A small gearmotor has to turn a lead screw beside it at twice its own speed. You're designing the gear on the motor.
- Motor shaft: 3 mm, with a flat 1.2 mm off centre. It sticks out 10.5 mm below the plate that carries the motor.
- Mating pinion: 24 teeth, module 0.5, 20° pressure angle, face 3.5 mm wide. Its centre is 18 mm from the motor's, and its teeth lie 6.5 to 10 mm below the plate.
- Two M1.6 cap screws hold the motor from below, 4.75 mm to either side of its shaft's centre. Their heads are 3 mm wide and stand 1.6 mm out of the plate.
- Free depth under the plate: 16 mm, down to the floor of a housing. The plate is lifted off the housing before the gear is taken off.
- 620 rpm, 0.03 N m lasting, about 0.055 N m at peak, both directions.
- Runs beside people, so it should be quiet, without oil.
- Removable with a hex key. Ten a year.

Doubling the speed of a 24-tooth pinion takes 48 teeth, and the pitch radii 12 + 6 mm fill the 18 mm centre distance.

The load is small. At peak the teeth carry 0.055 / 0.012 = 4.6 N, about 4.6 / (3.5 × 0.5 × 0.4) = 7 MPa in bending. Acetal bears that easily and runs quietly without oil. The blank is turned and reamed in one chucking and hobbed on its bore, so no mould is needed for ten pieces. The teeth are thinned by 0.06 mm for backlash.

The face matches the pinion's 3.5 mm. Above it a 16 mm hub brings the gear to 8 mm height and carries an M2.5 set screw onto the shaft's flat. The wide hub gives that screw 5.7 mm of thread, which it needs in plastic. The hub ends 2 mm below the plate, 0.4 mm clear of the motor's screw heads.

CAD program (FreeCAD, mm):

```python
"""Slider gear. Z is its axis and points up to the plate; z = 0 is the toothed end, 10 mm below the plate."""

import math

import FreeCAD as App
import Part
from FreeCAD import Vector

SHAFT_D = 3
MODULE = 0.5
GEAR_H = 8
GEAR_HUB_D = 16
BACKLASH = 0.06
WHEEL_TEETH = 48
LEAD_IN = 0.3


def polar(r, angle):
    return Vector(r * math.cos(math.radians(angle)), r * math.sin(math.radians(angle)), 0)


def bore(at, along, d, depth):
    """A hole from at, flat at its bottom."""
    return Part.makeCylinder(d / 2, depth, at, along)


def lead_in(at, along, d):
    """The chamfer at a hole's mouth."""
    return Part.makeCone(d / 2 + LEAD_IN, d / 2, LEAD_IN, at, along)


def gear_teeth(teeth):
    """Involute teeth, 20 degrees, with one tooth on +X."""
    r = MODULE * teeth / 2
    base, root, tip = r * math.cos(math.radians(20)), r - 1.25 * MODULE, r + MODULE

    def involute(radius):
        angle = math.acos(base / radius)
        return math.tan(angle) - angle

    def half(radius):
        return math.degrees((math.pi * MODULE / 2 - BACKLASH) / (2 * r) + involute(r) - involute(max(radius, base)))

    edges = []
    for k in range(teeth):
        mid = 360 * k / teeth
        right = [polar(q, mid - half(q)) for q in (root, r, tip)]
        left = [polar(q, mid + half(q)) for q in (tip, r, root)]
        edges += [
            Part.Arc(*right).toShape(),
            Part.LineSegment(right[-1], left[0]).toShape(),
            Part.Arc(*left).toShape(),
            Part.LineSegment(left[-1], polar(root, mid + 360 / teeth - half(root))).toShape(),
        ]
    return Part.Face(Part.Wire(edges))


teeth, face, hub, bore_d, set_screw, screw_z = WHEEL_TEETH, 3.5, GEAR_HUB_D, SHAFT_D, 2.5, 5.75

part = gear_teeth(teeth).extrude(Vector(0, 0, face))
part = part.fuse(Part.makeCylinder(hub / 2, GEAR_H)).removeSplitter()
part = part.cut(bore(Vector(0, 0, 0), Vector(0, 0, 1), bore_d, GEAR_H))
part = part.cut(lead_in(Vector(0, 0, GEAR_H), Vector(0, 0, -1), bore_d))
part = part.cut(bore(Vector(0, 0, screw_z), Vector(0, -1, 0), set_screw, hub / 2 + 1))

result = part
Part.show(result)
```
